This is the body of a wall-mounted hand grease pump, 2,000 a year, working at -10 to 80 °C; sizes count from the middle of its back at the lower edge. Four M6 screws in 8.5 mm sleeves hold it at 36 mm either side, 6 and 36 up, and on a floor 51 up it carries a reservoir foot of 102 x 71, centred 40 out, with 4.2 mm screws at ±46.5, 9 and 71 out, and a cylinder foot of 70 x 44, centred 45 out, which pulls up with 3,700 N on four M5 screws in 7.5 mm sleeves, 4.5 long, at ±27.5, 33 and 57 out. Under the floor, the screws' heads on each side bear on a steel bar 10 mm wide, 36 long and 3 thick, centred 45 out, which spreads their pull from front to back. An 8 mm lever pin, with a hexagon head 10 mm across flats at its left end, 64.5 out and 33 up, presses down with 3,900 N and carries a 15 mm wide lever that rests against a stop 13.5 above the pin, while a 12 mm stem and the lever's heel pass through the floor 45 out, and the hand pulls 230 N forward, 313 up.

The cylinder pulls up and the lever pin pushes down only 19.5 mm further out, so the shortest load path is a pair of cheeks straight under the floor. One moulding in glass-filled nylon joins cheeks, tray, wall plate and side gussets, and at 2,000 a year it saves the machining of a metal body.

The floor is 4.5 mm thick, as long as the cylinder screws' sleeves, and its underside is the lever's stop. The cheeks stand 15.6 mm apart. They are cored to walls of 3 to 3.5 mm, with a 15 mm boss round the pin's hole, and both holes are reamed in line after moulding. A bridge ties the cheeks together. A 15.6 x 20 mm window passes stem and heel.

Sleeve holes are 0.1 mm under size, for a press fit. Inside corners are rounded, and a trough 1.5 mm deep thins the heavy joint of tray and wall plate. Creep there is to be tested warm.

CAD program (CadQuery, mm):

```python
"""Base."""

import cadquery as cq
from math import radians, tan

DRAFT = 0.5
LEAN = tan(radians(DRAFT))
BASE_W, BASE_D, BASE_H, BASE_R = 109, 80, 61, 2
TRAY_Z, FLOOR_Z, WEB = 46.5, 51, 3  # underside and top of the tray's floor; ribs
PAD_W, PAD_D, PAD_WALL = 84, 14.5, 3.5
MOUNT_D, MOUNTS = 6.5, [(x, z) for z in (6, 36) for x in (-36, 36)]
MOUNT_SLEEVE, FOOT_SLEEVE, SLEEVE_GRIP = 8.5, 7.5, 0.1  # steel sleeves, pressed in, keep the screws' preload off the nylon
GUSSET = [(-PAD_WALL, 0), (-PAD_WALL, 3), (-PAD_D, 5), (-19.5, 7.5), (-55.5, 37), (-59.5, TRAY_Z)]
CHEEK_W, CHEEK_GAP, CHEEK_Y, CHEEK_Z, CHEEK_KNEE, CHEEK_WEB = 42, 15.6, -76.5, 19.5, -48.5, -58
WINDOW_Y, WINDOW_L, BRIDGE_Y = -47, 20, -33  # the tray's window for stem and heel; a bridge behind it ties the cheeks together
COVE, TIGHT_COVE = WEB / 2, WEB / 4  # inside corners; tight where the lever block or the pivot's boss leaves no room
PIVOT_Y, PIVOT_Z, PIVOT_D, PIVOT_BOSS = -64.5, 33, 8, 15
TANK_Y = -40
WALL = 2.5
SUMP_W = 102
SUMP_D = 71
TANK_SCREWS = [(x, TANK_Y + y) for x in (-46.5, 46.5) for y in (-31, 31)]
SPRUE_Y, TROUGH_W, TROUGH_DEPTH = -13, 8, 1.5  # a trough in the tray thins its joint with the wall plate, and clears the reservoir's sprue mark
HEEL_Y = 19.5
PIN_HEX = 10
AXIS_Y = PIVOT_Y + HEEL_Y
BAR_X = 27.5
BAR_HOLES = (-12, 12)
BODY_SCREWS = [(x, y) for x in (-BAR_X, BAR_X) for y in BAR_HOLES]
MOUNT_SEATS = cq.Workplane("XZ", origin=(0, -PAD_D, 0)).pushPoints(MOUNTS)
PIN = cq.Workplane("YZ", origin=(-CHEEK_W / 2, PIVOT_Y, PIVOT_Z))


def drafted(width, depth, radius, at, height, angle=DRAFT, edge=0):
    """A moulded block or pocket that narrows away from the middle of its first face; edge rounds its far end."""
    far_end = ">Z" if height > 0 else "<Z"
    lean = abs(height) * tan(radians(abs(angle)))
    if angle < 0:  # drawn from the wide end
        width, depth = width + 2 * lean, depth + 2 * lean
        radius = radius + lean if radius else 0
        at, height = (at[0], at[1], at[2] + height), -height
    if radius:
        outline = cq.Sketch().rect(width, depth).vertices().fillet(radius)
        plane = cq.Plane(at, (1, 0, 0), (0, 0, height))
        block = cq.Workplane(plane).placeSketch(outline).extrude(abs(height), taper=abs(angle))
    else:
        plane = cq.Plane(at, (1, 0, 0), (0, -height, 0))
        block = cq.Workplane(plane).wedge(
            width, abs(height), depth, lean, lean, width - lean, depth - lean, centered=(True, False, True)
        )
    if edge:
        block = block.faces(far_end).edges().fillet(edge)
    return block


def slab(outline, width):
    """A side view, (y, z), drawn out to both sides."""
    return cq.Workplane("YZ", origin=(-width / 2, 0, 0)).polyline(outline).close().extrude(width)


def coved(pockets, mouth, radius=COVE):
    """Pockets that open toward mouth, with their corners and floors rounded."""
    return pockets.edges(f"not {mouth}").fillet(radius)


def cheek_cores(front, back, z, height):
    """A pocket in each cheek, which opens out from its floor at z."""
    x, width = (CHEEK_W + CHEEK_GAP) / 4, (CHEEK_W - CHEEK_GAP) / 2 - 2 * PAD_WALL
    left, right = [drafted(width, back - front, 0, (side * x, (front + back) / 2, z), height, -DRAFT) for side in (-1, 1)]
    return left.union(right)


def boss_cores(back, side):
    """The pockets above or below the pivot, which leave a tube round it."""
    tube = PIN.circle(PIVOT_BOSS / 2).extrude(CHEEK_W)
    cores = cheek_cores(CHEEK_Y + WEB, back, PIVOT_Z + side * WEB / 2, side * CHEEK_Z).cut(tube)
    return coved(cores, ">Z" if side > 0 else "<Z", TIGHT_COVE)


def cheek_gap(front, back, radius):
    """A stretch of the room between the cheeks."""
    return coved(drafted(CHEEK_GAP, back - front, 0, (0, (front + back) / 2, TRAY_Z), -BASE_H, -DRAFT), "<Z", radius)


def bay():
    """The room under the tray that leaves gussets, wall plate and cheeks standing. Its coves stop short of the screws' heads."""
    room = (
        drafted(BASE_W - 2 * WEB, 2 * BASE_D, 0, (0, -PAD_WALL - BASE_D, TRAY_Z), -TRAY_Z, -DRAFT)
        .cut(drafted(PAD_W, 2 * PAD_D, 1, (0, 0, 0), TRAY_Z, -DRAFT))
        .cut(drafted(CHEEK_W, -2 * CHEEK_Y, 0, (0, 0, TRAY_Z), -TRAY_Z))
    )
    cones = [cq.Solid.makeCone(4.7, 4.5, WEB, cq.Vector(x, y, TRAY_Z - WEB)) for x, y in TANK_SCREWS]
    heads = room.intersect(cq.Workplane(obj=cq.Compound.makeCompound(cones)))
    corners = [(side * x, y, TRAY_Z / 2) for side in (-1, 1) for x, y in ((BASE_W / 2 - WEB, -PAD_WALL), (PAD_W / 2, -PAD_WALL), (CHEEK_W / 2, -PAD_D))]
    edges = room.edges(">Z").vals()
    for corner in corners:
        edges += room.edges(cq.selectors.NearestToPointSelector(corner)).vals()
    return room.newObject(edges).fillet(COVE).union(heads)


def pad_cores():
    """The mounting holes, and pockets between the ribs and bosses in the back of the wall plate"""
    outline = (
        cq.Sketch()
        .push([(0, (TRAY_Z + PAD_WALL) / 2)])
        .rect(PAD_W - 2 * PAD_WALL, TRAY_Z - PAD_WALL)
        .reset()
        .push([(side * x / 2, 0) for side in (-1, 1) for x in (CHEEK_GAP + WEB, CHEEK_W - WEB)])
        .rect(WALL, 2 * BASE_H, mode="s")
        .reset()
        .push([(x * 7 / 6, z) for x, z in MOUNTS])
        .slot(27 - 15, 15, mode="s")
        .reset()
    )
    pockets = cq.Workplane("XZ").placeSketch(outline).extrude(PAD_D - PAD_WALL, taper=1)
    holes = MOUNT_SEATS.circle((MOUNT_SLEEVE - SLEEVE_GRIP) / 2).extrude(-PAD_D)
    return coved(pockets, ">Y", WALL / 2).union(holes)


def base_moulding():
    pad_face, nose = -PAD_D - TRAY_Z * LEAN, CHEEK_Y - 2 * COVE
    floor = cq.Workplane("XY", origin=(0, 0, TRAY_Z))
    return (
        drafted(BASE_W, 2 * BASE_D, BASE_R, (0, 0, BASE_H), -BASE_H)
        .intersect(slab([(0, 0), *GUSSET, (-2 * BASE_D, TRAY_Z), (-2 * BASE_D, BASE_H), (0, BASE_H)], 2 * BASE_W))
        .union(slab([(0, 0), (-PAD_D, 0), (CHEEK_KNEE, CHEEK_Z), (nose, CHEEK_Z), (nose, TRAY_Z), (0, TRAY_Z)], PAD_W + 4 * COVE))  # wall plate, ribs and cheeks
        .cut(bay())
        .cut(cheek_gap(-2 * BASE_D, BRIDGE_Y - WEB / 2, TIGHT_COVE))
        .cut(cheek_gap(BRIDGE_Y + WEB / 2, pad_face, COVE))
        .cut(drafted(CHEEK_GAP + 2 * (TRAY_Z - CHEEK_Z) * LEAN, 3 * WEB, 0, (0, BRIDGE_Y, CHEEK_Z), -CHEEK_Z, -DRAFT))  # under the bridge
        .cut(coved(cheek_cores(CHEEK_WEB + WEB / 2, pad_face, TRAY_Z, -BASE_H), "<Z"))
        .cut(boss_cores(CHEEK_KNEE, -1))
        .cut(pad_cores())
        .union(drafted(2 * WALL, WALL, 0, (-CHEEK_W / 2, PIVOT_Y - (PIN_HEX + 0.3 + WALL) / 2, TRAY_Z), PIVOT_Z - 6 - TRAY_Z))  # keeps the pin's head from turning
        .cut(drafted(SUMP_W + 1, SUMP_D + 1, BASE_R, (0, TANK_Y, BASE_H), FLOOR_Z - BASE_H, edge=COVE))  # tray; its front wall backs the lever's stop
        .cut(boss_cores(CHEEK_WEB - WEB / 2, 1))
        .cut(drafted(CHEEK_GAP, WINDOW_L, 2, (0, WINDOW_Y, TRAY_Z), PIVOT_BOSS, -1))  # window for stem and heel
        .cut(drafted(CHEEK_GAP, WINDOW_L, 0, (0, WINDOW_Y, TRAY_Z), -COVE, -DRAFT))  # the coves end at it
        .cut(MOUNT_SEATS.circle(MOUNT_D).extrude(1))  # spot face
        .cut(floor.pushPoints([(x, AXIS_Y + y) for x, y in BODY_SCREWS]).circle((FOOT_SLEEVE - SLEEVE_GRIP) / 2).extrude(FLOOR_Z - TRAY_Z))
        .cut(floor.pushPoints(TANK_SCREWS).circle(5 / 2).extrude(FLOOR_Z - TRAY_Z))
        .cut(drafted(PAD_W, TROUGH_W, 3, (0, SPRUE_Y, FLOOR_Z), -TROUGH_DEPTH, 40, COVE))
    )


result = base_moulding().cut(PIN.circle(PIVOT_D / 2).extrude(CHEEK_W))
```
